The belly cover of a 20 kg drone consists of two 1.2 mm ASA half-shells that meet on the centre plane with a 0.2 mm gap, and this part joins and stiffens that seam from x = -335 to x = -150 mm (x forward, z up, from the floor under the rotor mast). The outside of the keel line climbs rearward through about z = 39 at x = -150, 58 at -190, 106 at -228, 166 at -268 and 184 at -300, and the next stiffener begins at x = -149. The cover sees about 470 Pa of air pressure at 100 km/h and the grip of a hand when it comes off, its skin may reach 70 °C in the sun, and 60 are needed a year.

The skin at the seam is curved in two directions and climbs about 150 mm, so a straight strip would not lie on it. I print the part in PA12 powder, which gives the skin's inner shape without a tool, and leave 0.1 mm all over for glue.

The strip is 18 mm wide, so each half-shell gets a lap of nearly 9 mm. It is 1.2 mm thick, like the skin it joins.

A flat strip that thin would let the seam flex under a hand. A rib 2 mm wide therefore stands 4 mm high along the middle. Together they have about 53 mm⁴ of second moment against 2.6 for the strip alone, twenty times as much for about a third more material.

The strap stops at x = -150, which leaves 1 mm to the next stiffener.

The part in build123d (millimetres):

```python
"""Rear belly strap."""

import functools
import math
from bisect import bisect
from itertools import accumulate
from build123d import *

WALL = 1.2
BOND = 0.1
STRAP_HALF, STRAP_WALL, STRAP_RIB = 9, 1.2, (2, 4)  # the strips behind the centre seams, and the rib along each
DRAFT = 2
POD = ((-475, 43, 208, 326, 272, 2.6, 3.6), (-385, 49, 202, 325, 268, 2.6, 3.6), (-300, 58, 184, 323, 260, 2.6, 3.4),
       (-268, 62, 166, 322, 256, 2.6, 3.2), (-228, 68, 106, 321, 250, 2.6, 2.9), (-190, 74, 58, 320, 244, 2.6, 2.9),
       (-150, 79, 39, 319, 236, 2.6, 3.0), (-80, 85, 29, 317, 222, 2.6, 3.0), (30, 91, 21, 312, 200, 2.7, 3.0),
       (150, 94, 16, 303, 170, 2.8, 3.0), (240, 93, 13, 288, 140, 2.8, 3.0), (305, 90, 11, 266, 118, 2.8, 2.9),
       (365, 82, 12, 239, 102, 2.7, 2.7), (422, 68, 18, 204, 92, 2.5, 2.4), (468, 50, 37, 164, 88, 2.3, 2.2),
       (497, 31, 57, 131, 86, 2.2, 2.1), (509, 16, 71, 108, 86, 2.1, 2.1), (514, 6, 80, 94, 86, 2.0, 2.0))
BOOM = ((-1000, 20, 289, 340, 313, 2.6, 2.6), (-930, 23, 281, 337, 308, 2.6, 2.6), (-800, 28, 259, 332, 296, 2.6, 2.6),
        (-700, 32, 247, 329, 288, 2.6, 2.6), (-560, 37, 238, 325, 281, 2.6, 2.6), (-460, 39, 232, 322, 277, 2.6, 2.6),
        (-325, 39, 230, 320, 275, 2.6, 2.6))
STATIONS = {POD: 44, BOOM: 14}


def block(x0, x1, y0, y1, z0, z1):
    return Solid.make_box(x1 - x0, y1 - y0, z1 - z0, Plane((x0, y0, z0)))


def even(rows, count):
    """Rows at even steps, on curves that pass through the given ones and never overshoot them."""
    steps = [math.hypot(b[0] - a[0], max(abs(v - u) for u, v in zip(a[1:4], b[1:4]))) for a, b in zip(rows, rows[1:])]
    rates = [[(v - u) / h for u, v in zip(a, b)] for a, b, h in zip(rows, rows[1:], steps)]
    slopes = [rates[0], *([2 * p * q / (p + q) if p * q > 0 else 0 for p, q in zip(a, b)] for a, b in zip(rates, rates[1:])), rates[-1]]
    out = []
    for i in range(count):
        s, k = i * sum(steps) / (count - 1), 0
        while k < len(steps) - 1 and s > steps[k]:
            s, k = s - steps[k], k + 1
        t, h = s / steps[k], steps[k]
        out.append([(1 + 2 * t) * (1 - t) ** 2 * a + t * (1 - t) ** 2 * h * p + t * t * (3 - 2 * t) * b + t * t * (t - 1) * h * q
                    for a, b, p, q in zip(rows[k], rows[k + 1], slopes[k], slopes[k + 1])])
    return out


def quarter(x, half, high, mid, power, count=9):
    """A quarter of a section, from its widest line to the centre plane, which it meets with draft."""
    lean = math.copysign(math.tan(math.radians(DRAFT)) * half, high)
    fine = [(math.cos(k * math.pi / 400) ** (2 / power) if k < 200 else 0, math.sin(k * math.pi / 400) ** (2 / power)) for k in range(201)]
    run, out = [0, *accumulate(math.dist(a, b) for a, b in zip(fine, fine[1:]))], []
    for k in range(count + 1):
        s = run[-1] * k / count
        i = min(bisect(run, s) - 1, 199)
        wide, rise = (a + (b - a) * (s - run[i]) / (run[i + 1] - run[i]) for a, b in zip(fine[i], fine[i + 1]))
        out.append(Vector(x, half * wide, mid + (high - lean * wide) * rise))
    return out


@functools.cache
def sections(rows, inset=0.0):
    """The left half's sections from keel to crown, each a little past the centre plane, inset under the skin."""
    net = [quarter(x, half, z0 - mid, mid, below)[:0:-1] + quarter(x, half, z1 - mid, mid, above)
           for x, half, z0, z1, mid, above, below in even(rows, STATIONS[rows])]
    out = []
    for i, row in enumerate(net):
        line = []
        for j, p in enumerate(row):
            along = net[min(i + 1, len(net) - 1)][j] - net[max(i - 1, 0)][j]
            line.append(p + along.cross(row[min(j + 1, len(row) - 1)] - row[max(j - 1, 0)]).normalized() * inset)
        if i in (0, len(net) - 1):
            line = [Vector(row[0].X + (inset if i == 0 else -inset), p.Y, p.Z) for p in line]
        past = [a + (a - b) * max(1, (2 + inset) / b.Y) for a, b in ((line[0], line[1]), (line[-1], line[-2]))]
        out.append([past[0], *line, past[1]])
    return out


def smooth(points):
    return Edge.make_spline([Vector(p) for p in points], parameters=list(range(len(points))))


@functools.cache
def hull(rows, inset=0.0):
    """The left half of the pod or the boom as a solid."""
    return Solid.make_loft([Wire([smooth(line), Edge.make_line(line[-1], line[0])]) for line in sections(rows, inset)])


def seam_strap(layer, x0, x1, z0, z1):
    """A ribbed strip that is bonded behind a centre seam and laps both halves; layer gives the room inside the skin, less a depth."""
    with BuildPart() as strap:
        for half, depth in ((STRAP_HALF, STRAP_WALL), (STRAP_RIB[0] / 2, STRAP_WALL + STRAP_RIB[1])):
            add((layer(0) & block(x0, x1, 0, half, z0, z1)) - layer(depth))
        mirror(about=Plane.XZ)
    return strap.part


x0 = -335
x1 = -150
top = 210

result = seam_strap(lambda depth: hull(POD, WALL + BOND + depth), x0, x1, 0, top)
```
